Inside a prosthetic forearm, a balancing spring pushes a finger wheel against a fixed support. Please design that support.

Datum is the spring's axis, which runs 10 mm from the flat face of the forearm's spine and parallel to it. A brass sleeve passes through the support: 12 mm outside, with a flat 5.2 mm from its axis on the upper side. It must slide but not turn. The wheel, 34 mm across, bears on the front face. Two M3 countersunk screws come through the 6 mm spine, 20 and 33 mm above the axis, and reach 6 mm beyond it. The forearm shell leaves about 14 mm below the axis.

Thrust is up to 160 N along the axis. The place is dry. We build 24 arms a year, one support in each.

The thrust acts below both screws, so it tries to turn the support on the spine's face. The nearer screw takes 160 N × 33 / 13 = 410 N across it. The 10 mm offset also tips the support, which pulls on both screws with 160 × 10 / 3 = 530 N together. M3 carries that.

I cut the piece from 6 mm 7075 plate and stand it on edge against the spine. The thickness leaves 1.5 mm of metal on each side of the M3 threads, which are tapped 7 mm deep into the foot edge. That edge is 43 mm long, from 5.5 mm below the axis to 4.5 mm past the upper screw.

The hole is 12.4 mm with a flat 5.35 mm from the centre. The flat keeps the sleeve from turning, and the play lets it slide. At least 3.3 mm of plate stay round the hole. Above it the plate narrows to 10 mm, as only the screws need it there.

One laser-cut outline gives the whole shape, and the tapped holes follow in a jig.

The part in build123d (millimetres):

```python
"""Balancer bulkhead. The flat in its hole keeps the sleeve from turning.
The origin lies on the spring's axis in the front face: x down, y toward the spine, z away from the wheel."""

import math
from collections import namedtuple
from build123d import *

NY = (0, -1, 0)
PZ = (0, 0, 1)
ADD = Mode.ADD
CUT = Mode.SUBTRACT
PITCH = {2: 0.4, 2.5: 0.45, 3: 0.5, 4: 0.7, 5: 0.8, 6: 1, 9: 0.75, 12: 1}
Bore = namedtuple("Bore", "at way d depth kind sink through", defaults=("drill", 0, True))


def facing(at, way):
    """The place of a screw, pin or insert that goes in at `at`, along `way`."""
    return Plane(Vector(at), z_dir=-Vector(way)).location


def outline(corners):
    """A face from corners (x, y) or (x, y, radius)."""
    points, path = [Vector(c[0], c[1]) for c in corners], []
    for k, (corner, p) in enumerate(zip(corners, points)):
        a, b = (points[k - 1] - p).normalized(), (points[(k + 1) % len(points)] - p).normalized()
        if len(corner) > 2:
            half = math.acos(a.dot(b)) / 2
            leg = corner[2] / math.tan(half)
            path.append((p + a * leg, p + (a + b).normalized() * corner[2] * (1 / math.sin(half) - 1), p + b * leg))
        else:
            path.append((p,))
    edges = [Edge.make_three_point_arc(*c) for c in path if len(c) > 1]
    edges += [Edge.make_line(path[k - 1][-1], c[0]) for k, c in enumerate(path) if (path[k - 1][-1] - c[0]).length > 1e-6]
    face = Face(Wire(edges))
    return face if face.normal_at().Z > 0 else -face


def prism(face, low, high, plane=Plane.XY, mode=ADD):
    """Extrudes a face, or a list of corners, from low to high along the plane's normal."""
    face = outline(face) if isinstance(face, list) else face
    extrude(plane.offset(low) * face, high - low, dir=plane.z_dir, mode=mode)


def block(xs, ys, zs, mode=ADD):
    with Locations([tuple((a + b) / 2 for a, b in (xs, ys, zs))]):
        Box(*(abs(b - a) for a, b in (xs, ys, zs)), mode=mode)


def rod(at, way, d, length, mode=ADD):
    add(Solid.make_cylinder(d / 2, length, Plane(Vector(at), z_dir=way)), mode=mode)


def spun(profile, place=Location(), mode=ADD):
    """Revolves corners (radius, z) about z."""
    revolve(place * (Plane.XZ * outline(profile)), Axis.Z.located(place), mode=mode)


def drilled_depth(hole):
    """How deep the drill's full diameter goes ahead of a tap or reamer in a blind hole."""
    return hole.depth + {"tap": 2 * PITCH.get(hole.d, 0), "ream": 0.8}.get(hole.kind, 0)


def drill(holes):
    for h in holes:
        r, lead = h.d / 2, (h.sink - h.d) / 2
        mouth = [(0, 0.3), (h.sink / 2 + 0.3, 0.3), (r, -lead)] if h.sink else [(0, 0.3), (r, 0.3)]
        end = h.depth + 0.3 * h.through
        core = (h.d - PITCH[h.d]) / 2 if h.kind == "tap" else r - 0.1
        deep = end if h.through else drilled_depth(h)
        floor = [(core, -end), (core, -deep)] if deep > end else []
        spun([*mouth, (r, -end), *floor, (0, -deep)], facing(h.at, h.way), CUT)


SPINE_T = 6
ROD_Y = -16
ROD_Z = -16
BULKHEAD_T = 6
BULKHEAD_SCREWS = (4, 17)
SLEEVE_D = 12
SLEEVE_FLAT = 5.2
BULKHEAD_FOOT = -SPINE_T - ROD_Y
BULKHEAD_HOLES = [Bore((ROD_Z - z, BULKHEAD_FOOT, BULKHEAD_T / 2), NY, 3, 7, "tap", through=False) for z in BULKHEAD_SCREWS]

with BuildPart() as bulkhead:
    prism([(9.5, -9.5, 9), (9.5, BULKHEAD_FOOT, 4), (-37.5, BULKHEAD_FOOT), (-37.5, 0, 2), (-8, -9.5, 9)], 0, BULKHEAD_T)
    with BuildPart(mode=CUT):
        rod((0, 0, 0), PZ, SLEEVE_D + 0.4, BULKHEAD_T)
        block((-8, -SLEEVE_FLAT - 0.15), (-8, 8), (0, BULKHEAD_T), CUT)
    drill(BULKHEAD_HOLES)

result = bulkhead.part
```
